Please close the back of a servo motor's rear housing. The lid there comes off whenever the feedback unit is changed or adjusted, and it must keep out dust and splashes with the sponge gasket already chosen.

From the motor axis, the housing's outline is a cross 100 mm across with arms 61 mm wide and coves of R11 in the corners. Its roof, though, is milled down to 49 mm from the axis, and draft takes the underside from 50 mm at the middle to about 49 mm at the corners. Four pads, 6 mm across and 0.5 mm high, carry M3 threads 8 mm deep at (±24, ±44.5); the cover rests on these. The shaft ends 3 mm before the pads' plane and turns at 6,000 rpm, so nothing may reach inward. The motor's insulated 200 V leads run through the space behind the cover, so a metal cover must be earthed through the housing. No load acts on the cover beyond the gasket's push and a careless hand. The screws should not catch sleeves or cables. 3,000 a year.

Nothing here needs depth, so a flat plate does it: 5052-H32, 3 mm thick, laser cut and painted on its outer face and edges. A die would buy no function that the flat sheet lacks. The inner face is masked and stays bare: painted all over, the plate would have no sure path to earth if a 200 V lead chafed through behind it. The screws press this face onto the housing's four pads, which must be bare too, so that metal lies on metal. The housing's designer is asked to keep the paint off them, over their full 6 mm.

The outline follows the housing's cross, drawn 0.5 mm inside its nominal sides, which makes it 99 mm across. At the milled roof and the lower corners it stands about 0.5 mm proud of the housing; the seal does not suffer, as the plate still covers the whole wall there. The inner face stays plain, which keeps the full 3 mm to the turning shaft.

The four holes are 3.4 mm, countersunk at 90° to 6.8 mm, so M3 heads lie flush and catch nothing. The countersink goes 1.7 mm deep and leaves 1.3 mm of straight hole over each pad. Three millimetres of plate is also stiff enough to press the soft gasket between screws that stand up to 89 mm apart.

The part in build123d (millimetres):

```python
"""Rear cover."""

import math
from build123d import *

SIZE = 100  # across the flats of flange, body and rear housing
CLEAR = {2.5: 2.9, 3: 3.4, 4: 4.5}  # screw: its clearance hole
COVE_R = 11
BODY_EDGE_R = 1
HOUSING_ARM = 61
COVER_T = 3
COVER_INSET = 0.5
COVER_SCREW = 3
COVER_SCREW_XY = (24, 44.5)
COVER_SINK = 6.8


def corners(x, y):
    return [(x, y), (-x, y), (-x, -y), (x, -y)]


COVER_SCREWS = corners(*COVER_SCREW_XY)


def rounded(points):
    """A closed outline through (x, y) or (x, y, corner radius)."""
    spots, bends = [Vector(p[:2]) for p in points], []
    for k, (spot, point) in enumerate(zip(spots, points)):
        radius = point[2] if len(point) > 2 else 0
        back, on = (spots[k - 1] - spot).normalized(), (spots[(k + 1) % len(spots)] - spot).normalized()
        half = math.radians(back.get_angle(on)) / 2
        reach, rise = radius / math.tan(half), radius / math.sin(half) - radius
        bends.append((spot + back * reach, spot + (back + on).normalized() * rise, spot + on * reach) if radius else (spot,))
    edges = []
    for before, bend in zip(bends[-1:] + bends, bends):
        edges.append(Edge.make_line(before[-1], bend[0]))
        if len(bend) > 1:
            edges.append(Edge.make_three_point_arc(*bend))
    return Face(Wire(edges))


def cove(arm, edge, inset=0):
    """One corner of the square section: two flats and a cove, which leave room for a mounting bolt and its key."""
    flat, side = SIZE / 2 - inset, arm / 2 - inset
    return [(flat, side, edge), (side, side, COVE_R + inset), (side, flat, edge)]


def four_times(quarter):
    return [(x * c - y * s, x * s + y * c, r) for c, s in ((1, 0), (0, 1), (-1, 0), (0, -1)) for x, y, r in quarter]


def cover_outline():
    return rounded(four_times(cove(HOUSING_ARM, BODY_EDGE_R, COVER_INSET)))


with BuildPart() as cover:
    extrude(cover_outline(), amount=COVER_T, dir=(0, 0, 1))  # z = 0 is the inner face: no paint, as it earths the plate on the housing's bare pads
    with Locations(Plane.XY.offset(COVER_T)), Locations(*COVER_SCREWS):
        CounterSinkHole(CLEAR[COVER_SCREW] / 2, COVER_SINK / 2, COVER_T, 90)

result = cover.part
```
